Six struts hold up each desk robot, 120 a year, and each must look like the channel of an umbrella rib. Measured from the body wall and the height of the knee axis, the strut lies in a 90° V seat that suits a 4 mm round with its axis 0.4 mm up, from 2.6 to 11.3 mm inside the wall, and is clamped from above at 1.7 mm height; 31 mm outside the wall a 1.5 mm rivet joins it to bracket ears 2.1 mm apart, which pull it 11.8 N up and 11.9 N outward at worst. A 1 mm tie wire runs inside it, hooks down through it 8.7 mm inside the wall, bears on its floor 3.2 mm inside, and leaves upward at 33°.

The knee's upward 11.8 N acts 34.2 mm from where the wire bears, which makes 404 N mm. A U of 0.6 mm sheet, 4 mm wide and 3.3 mm deep, has 2.4 mm³ there: 169 MPa against the 193 MPa typical yield of 5052-H32. The margin is thin, so this needs a load test. It is gone in the weakest sheet sold as H32, which yields at about 160 MPa and would stay bent, so the sheet must come with a certificate of at least 190 MPa yield.

The U opens upward so that the wire lies inside it, and its round floor centres itself in the V. Along its 44.2 mm it swells to 5.8 mm, then narrows to an upright blade 2.1 mm wide and 3.7 mm deep, which fits between the ears.

The developed width stays between 7.7 and 8.6 mm, so the sheet is bent and hardly stretched. The blank is cut by laser and bent in a milled form block on a hand press. The blade keeps 0.9 mm open inside for the punch. The 1.6 mm rivet hole and 1.2 mm hook hole are drilled after bending, so that they line up.

The part in CadQuery (millimetres):

```python
"""Strut."""

import cadquery as cq

STRUT_T = 0.6
STRUT_L, STRUT_TIP = 31, 2.2  # wall to knee; past the knee
STRUT_IN = 11  # inside the case
STRUT_TOP = 1.7
STRUT_ROOT, STRUT_BELLY = (4, 3.3), (5.8, 3.1)  # width, depth
STRUT_BLADE = (2.1, 3.7)  # an umbrella's blade is pinched shut; this one leaves room for the punch
STRUT_STATIONS = (5, 13, 18, 26)  # flare from, to; pinch from, to
RIVET_D = 1.5
PIVOT_D = RIVET_D + 0.1
HOOK_X = -8.7
HOOK_HOLE = 1.2


def channel(x, width, depth):
    """Section of the strut at x, a U that is open upward."""
    centre = STRUT_TOP - depth + width / 2
    outer, inner = width / 2, width / 2 - STRUT_T
    return (
        cq.Workplane("YZ", origin=(x, 0, 0))
        .moveTo(-outer, centre)
        .threePointArc((0, centre - outer), (outer, centre))
        .lineTo(outer, STRUT_TOP)
        .lineTo(inner, STRUT_TOP)
        .lineTo(inner, centre)
        .threePointArc((0, centre - inner), (-inner, centre))
        .lineTo(-inner, STRUT_TOP)
        .lineTo(-outer, STRUT_TOP)
        .close()
    )


def strut_body():
    """The strut's run from root to blade."""
    flare_from, flare_to, pinch_from, pinch_to = STRUT_STATIONS
    body = cq.Workplane("XY")
    for size, x0, x1 in (
        (STRUT_ROOT, -STRUT_IN, flare_from),
        (STRUT_BELLY, flare_to, pinch_from),
        (STRUT_BLADE, pinch_to, STRUT_L + STRUT_TIP),
    ):
        body = body.union(channel(x0, *size).extrude(x1 - x0))
    for a, b, x0, x1 in (
        (STRUT_ROOT, STRUT_BELLY, flare_from, flare_to),
        (STRUT_BELLY, STRUT_BLADE, pinch_from, pinch_to),
    ):
        sections = []
        for t in (0, 1 / 3, 2 / 3, 1):
            size = [p + (q - p) * t * t * (3 - 2 * t) for p, q in zip(a, b)]
            sections.append(channel(x0 + t * (x1 - x0), *size).val())
        body = body.union(cq.Workplane(obj=cq.Solid.makeLoft(sections)))
    return body


pivot = (
    cq.Workplane("XZ", origin=(STRUT_L, 0, 0))
    .circle(PIVOT_D / 2)
    .extrude(STRUT_ROOT[0] / 2, both=True)
)
hook_hole = (
    cq.Workplane("XY", origin=(HOOK_X, 0, 0))
    .circle(HOOK_HOLE / 2)
    .extrude(-STRUT_ROOT[1])
)

result = strut_body().cut(pivot).cut(hook_hole)
```
